Please design the removable top and sides for a fan-cooled high-voltage supply. The datum is the underside of its floor, on the centreline at the front face; y runs to the rear, in mm.

What it fits over: a floor 1.5 thick, end walls with outer faces at y 0 and 280, 196.6 wide and with their tops at z 110.8, and side rails with outer faces at x ±98.5. M3 threads wait in the end walls' tops at (±58.5, 6) and (±50, 274), and in the rails at y 40, 140 and 240, z 12.

Mounting screws with 8 mm heads stand outside at x ±105, and a driver must reach them. Total height may not pass 125.

The fan blows out at the front. The cover must admit air through at least 3,000 mm² at the rear of its sides, and no 12 mm finger. Transformers inside leak a 40 kHz field that heats steel. Fitters remove the cover for cleaning. The supply runs on 220 V mains and its end walls are earthed; the cover must be earthed too.

One U-shaped sheet closes the top and both sides with only two bends. I use 1.2 mm aluminium 5052, turret-punched, bent and powder coated; steel would heat in the transformers' field.

The U is 200 mm wide outside and 197.6 inside, so it passes the rails with about 0.3 mm a side before coating. The outside leaves 1 mm to the mounting screws' heads. The top rests on the end walls at 110.8 mm, and the sides stop 0.5 mm above the floor, so the floor never holds the cover up.

Each side has 20 upright slots, 3 x 30 mm, in two rows centred from y 184 to 256. The 40 slots give about 3,520 mm². Being at the rear, they make the air cross the case before it reaches the fan.

All ten screw holes are countersunk for undercut heads 5.5 mm wide and 1 mm high, which stay within the sheet. Coated all over, the cover would have no sure path to earth, and a mains fault could make it live. So the four top countersinks, 5.5 mm wide, are masked before coating, and I ask the end walls' designer to mask the four M3 threads under them too. The screws then join bare metal to bare metal, and their heads hide the bare countersinks. The cover's earth depends on these four screws, so fitters must put them back before switching on. The threads' unequal spacing, front to rear, lets the cover go on only one way round.

CAD program (build123d, mm):

```python
"""Cover."""

from build123d import *

WIDTH, LENGTH, HEIGHT = 200, 280, 112
SHEET, BEND_R = 1.2, 1.2
BASE_T = 1.5  # thickness of the floor below the cover
SEAM = 0.5
CSK_DEPTH = 0.8
CASE_HEAD = 5.5
TOP_X, TOP_Y = 58.5, 6
REAR_TOP_X = 50  # the cover fits one way round only
TOP_SCREWS = [(s * x, y) for x, y in ((TOP_X, TOP_Y), (REAR_TOP_X, LENGTH - TOP_Y)) for s in (-1, 1)]
SIDE_YS, SIDE_Z = [LENGTH / 2 + 100 * k for k in (-1, 0, 1)], 12
VENT, VENT_PITCH = (30, 3), 8
SIDE_VENTS = [(LENGTH - 24 - VENT_PITCH * k, z) for z in (42, 80) for k in range(10)]


def channel(width, depth, t=SHEET, r=BEND_R):
    """Section of a bent U: its back on the x axis, its legs toward +y."""
    with BuildSketch() as section:
        for inset, mode in ((0, Mode.ADD), (t, Mode.SUBTRACT)):
            with Locations((0, depth)):
                RectangleRounded(width - 2 * inset, 2 * (depth - inset), r + t - inset, mode=mode)
        split(bisect_by=Plane.XZ.offset(-depth))
    return section.sketch


def cover_screws():
    sides = [Location((s * WIDTH / 2, y, SIDE_Z), (0, 90 * s, 0)) for s in (-1, 1) for y in SIDE_YS]
    return [Pos(x, y, HEIGHT) for x, y in TOP_SCREWS] + sides


with BuildPart() as cover:
    with BuildSketch(Plane((0, 0, HEIGHT), (1, 0, 0), (0, 1, 0))):
        add(channel(WIDTH, HEIGHT - BASE_T - SEAM))
    extrude(amount=LENGTH)
    with BuildSketch(Plane.YZ):
        with Locations(SIDE_VENTS):
            SlotOverall(*VENT, rotation=90)
    extrude(amount=WIDTH / 2, both=True, mode=Mode.SUBTRACT)
    with Locations(cover_screws()):  # the top four are masked before coating, to earth the cover
        CounterSinkHole(CASE_HEAD / 2 - CSK_DEPTH, CASE_HEAD / 2, SHEET, 90)

result = cover.part
```
